- Job: catches leaves and sand in a pool vacuum's cup, and lifts out by hand for emptying. Water enters from below and leaves through the sides and top.
- Datum: the inlet's axis; z is up from the cup's rim, y to the rear.
- Cup inlet: a tube 47.9 mm outside at its top, z −153, widening 0.6° per side downward. A rib at its rear, 3 mm wide, with its top at z −161, sets the direction. A neck 44.4 mm across stands inside it up to z −149.
- Cup floor: z −181 on the axis, rising 19° to the rear.
- Room: a square of 76 mm at z −152, centred at y −3.5, with 9 mm corners; 84 at −114 and 88 at +46, both centred at y −1.5, with 5 mm corners.
- Top: a cover with an 82.2 mm square plug, 5 mm deep, rests at z 46.
- Inlet flap: a 37 mm disc, 1.5 mm thick, with a 5 mm hole 23 mm in front of the axis; 2.9 mm screw, 9 mm washer.
- Sieve cloth: 0.12 mm openings, 0.5 mm thick.
- Load: 9 kPa outward if blocked. Chlorinated water.
- 50,000 a year.

A blocked side sees about 9 kPa × 80 × 140 mm = 100 N, so the cloth needs a frame close behind it. I mould the basket in ABS round four pieces of cloth, which lie flush inside so that dirt slides out. Each side has six windows, about 30 mm wide and 37 to 44 mm high, with an 8 mm rib down the middle. Together the 24 windows open some 30,000 mm².

The walls are 2.2 mm thick and widen from 82.4 mm at z −114 to 86.6 mm at the rim, which gives the core its draft.

Under the floor a collar slides over the cup's inlet. Only its top 5 mm grips, and the rest is relieved by about 0.15 mm, so a hand can pull the basket off. A notch with a flared mouth finds the rib. Above the neck the passage narrows to a 32 mm pipe whose end, at z −131, is the flap's seat. A 5 mm spigot, 1.2 mm high, centres the flap and lets the washer squeeze it by only 0.3 mm.

The part in build123d (millimetres):

```python
"""Filter basket."""

import math
from build123d import *

DRAFT = 1
LEAST_DRAFT = 0.6
PILOT = 2.35
BOSS_D = 6.5
NECK_R = 21.5
NECK_TOP = 152
RIM_Z = 301
CUP_FLOOR_Z = -185.5
INLET_TOP, INLET_WALL = -153, 2.3
INLET_KEY = (3, -161)  # width and top of the rib that clocks the basket
BASKET_WALL = 2.2
BASKET_Y = -1.5
BASKET_ROWS = ((-152, 37.3, -3.5, 9), (-114, 41.2, BASKET_Y, 5.5), (46, 43.3, BASKET_Y, 5.5))
MESH_WINDOWS, MESH_RIB, MESH_THICK = ((-109, -65), (-58, -18), (-11, 26)), 8, 0.5  # the pairs are the foot and top of each row of windows
COLLAR_Z, COLLAR_LAND = -170, 5
PIPE_R = 16
PIPE_TOP = -131
FLAP_SCREW_Y = -23
FLAP_SPIGOT = (5, 1.2)


def lean_in(height, draft=DRAFT):
    return abs(height) * math.tan(math.radians(draft))


def turned(points, on=Plane.XY):
    """A profile of (radius, height) revolved about a plane's normal."""
    with BuildPart() as part:
        with BuildSketch(Plane(on.origin, on.x_dir, -on.y_dir)):
            Polygon(*points, align=None)
        revolve(axis=Axis(on.origin, on.z_dir))
    return part.part


def pin(d, start, end, draft=DRAFT, on=Plane.XY):
    """A boss or core pin that is d across at its start and narrows toward its end."""
    return turned([(0, start), (d / 2, start), (d / 2 - lean_in(end - start, draft), end), (0, end)], on)


def pilot(start, end, d=PILOT, on=Plane.XY):
    """A cored hole for a thread-forming screw, d across at half its depth."""
    return pin(d + lean_in(end - start, LEAST_DRAFT), start, end, LEAST_DRAFT, on)


def bar(length, width, start, end, r=0, draft=DRAFT, on=Plane.XY):
    """A rib, pad or pocket that narrows from its start toward its end."""
    with BuildPart() as part:
        with BuildSketch(Plane(on.origin + on.z_dir * start, on.x_dir, on.z_dir * (end - start))):
            if not r:
                Rectangle(length, width)
            elif 2 * r < width:
                RectangleRounded(length, width, r)
            else:
                SlotOverall(length, width)
        extrude(amount=abs(end - start), taper=draft)
    return part.part


def prism(points, on, start, end):
    """A polygon on a plane, extruded between two offsets."""
    with BuildPart() as part:
        with BuildSketch(on.offset(start)):
            Polygon(*points, align=None)
        extrude(amount=end - start, dir=on.z_dir)
    return part.part


INLET_R = NECK_R + 0.15


def inlet_outside(grow=0):
    """The taper on which the basket's collar is pushed."""
    return pin(2 * (INLET_R + INLET_WALL + grow), INLET_TOP, CUP_FLOOR_Z - 12, -LEAST_DRAFT)


def basket_outline(row, inset=0):
    z, half, y, r = row
    with BuildSketch(Plane((0, y, z))) as section:
        RectangleRounded(2 * (half - inset), 2 * (half - inset), r - inset)
    return section.sketch


def basket_form(inset=0):
    with BuildPart() as form:
        floor = (BASKET_ROWS[0][0] + inset, BASKET_ROWS[0][1] + inset / 10, *BASKET_ROWS[0][2:])
        loft([basket_outline(row, inset) for row in (floor, *BASKET_ROWS[1:])], ruled=True)
    return form.part


def basket_row(z):
    """Half the basket's width at a height, and half the width of its flat face."""
    (z0, half0, _, r0), (z1, half1, _, r1) = BASKET_ROWS[1:]
    share = (z - z0) / (z1 - z0)
    half = half0 + (half1 - half0) * share
    return half, half - r0 - (r1 - r0) * share


BASKET_FACES = [Pos(0, BASKET_Y) * Rot(0, 0, turn) for turn in (0, 90, 180, 270)]
MESH_Z = (MESH_WINDOWS[0][0] - 3, MESH_WINDOWS[-1][1] + 3)
MESH_PLACE = Plane((0, BASKET_WALL - basket_row(MESH_Z[0])[0], MESH_Z[0]), x_dir=(1, 0, 0), z_dir=(0, -1, basket_row(0)[0] - basket_row(1)[0])).location


def mesh_outline():
    low, high = (basket_row(z)[1] - 0.2 for z in MESH_Z)
    length = MESH_Z[1] - MESH_Z[0]
    return [(-low, 0), (low, 0), (high, length), (-high, length)]


def make_mesh():
    """Nylon cloth with 120 micron openings, moulded flush into the inside of a face of the basket."""
    return prism(mesh_outline(), Plane.XY, 0, MESH_THICK)


def basket_frame():
    floor, shoulder = BASKET_ROWS[0][0], NECK_TOP - RIM_Z + 2
    collar = INLET_R + INLET_WALL + 2.4
    with BuildPart() as basket:
        add(basket_form())
        add(basket_form(BASKET_WALL), mode=Mode.SUBTRACT)
        # Collar under the floor, and the inlet pipe over it
        add(turned([(0, COLLAR_Z), (collar, COLLAR_Z), (collar + 0.3, floor), (collar - 1.2, floor + BASKET_WALL), (collar - 1.4, shoulder + 2), (PIPE_R + 2.5, shoulder + 2), (PIPE_R + 2, PIPE_TOP), (0, PIPE_TOP)]))
        with Locations((0, FLAP_SCREW_Y)):
            add(pin(BOSS_D + 0.8, floor + 1, PIPE_TOP, LEAST_DRAFT))
            with Locations((0, 4)):
                add(bar(3.4, 4, shoulder + 1, PIPE_TOP, draft=LEAST_DRAFT))
            add(pin(FLAP_SPIGOT[0], PIPE_TOP, PIPE_TOP + FLAP_SPIGOT[1], 0))
            add(pilot(PIPE_TOP + FLAP_SPIGOT[1], shoulder + 2), mode=Mode.SUBTRACT)
        # Only a short land seals on the cup's inlet, so that a hand lifts the basket out
        add(inlet_outside(-0.015), mode=Mode.SUBTRACT)
        half, top = INLET_KEY[0] / 2 + 0.15, INLET_KEY[1] + 0.6
        notch = [(half, top), (half + 0.1, COLLAR_Z + 3), (half + 3, COLLAR_Z - 1)]
        add(prism([*notch, *((-x, z) for x, z in notch[::-1])], Plane.XZ, -collar - 1, -INLET_R), mode=Mode.SUBTRACT)
        add(pin(2 * (INLET_R + INLET_WALL + 0.2), INLET_TOP - COLLAR_LAND, COLLAR_Z - 1, -LEAST_DRAFT), mode=Mode.SUBTRACT)
        add(turned([(0, INLET_TOP), (NECK_R + 1.4, INLET_TOP), (NECK_R + 1.3, shoulder), (PIPE_R + 0.4, shoulder), (PIPE_R, PIPE_TOP), (0, PIPE_TOP)]), mode=Mode.SUBTRACT)
        for face in BASKET_FACES:
            for low, high in MESH_WINDOWS:
                for side in (1, -1):
                    edge = [side * (basket_row(z)[1] - 1.9) for z in (low, high)]
                    window = [(side * MESH_RIB / 2, low), (edge[0], low), (edge[1], high), (side * MESH_RIB / 2, high)]
                    add(face * prism(window, Plane.XZ, 37, 50), mode=Mode.SUBTRACT)
    return basket.part


with BuildPart() as basket:
    add(basket_frame())
    with Locations([face * MESH_PLACE for face in BASKET_FACES]):
        add(make_mesh(), mode=Mode.SUBTRACT)

result = basket.part
```
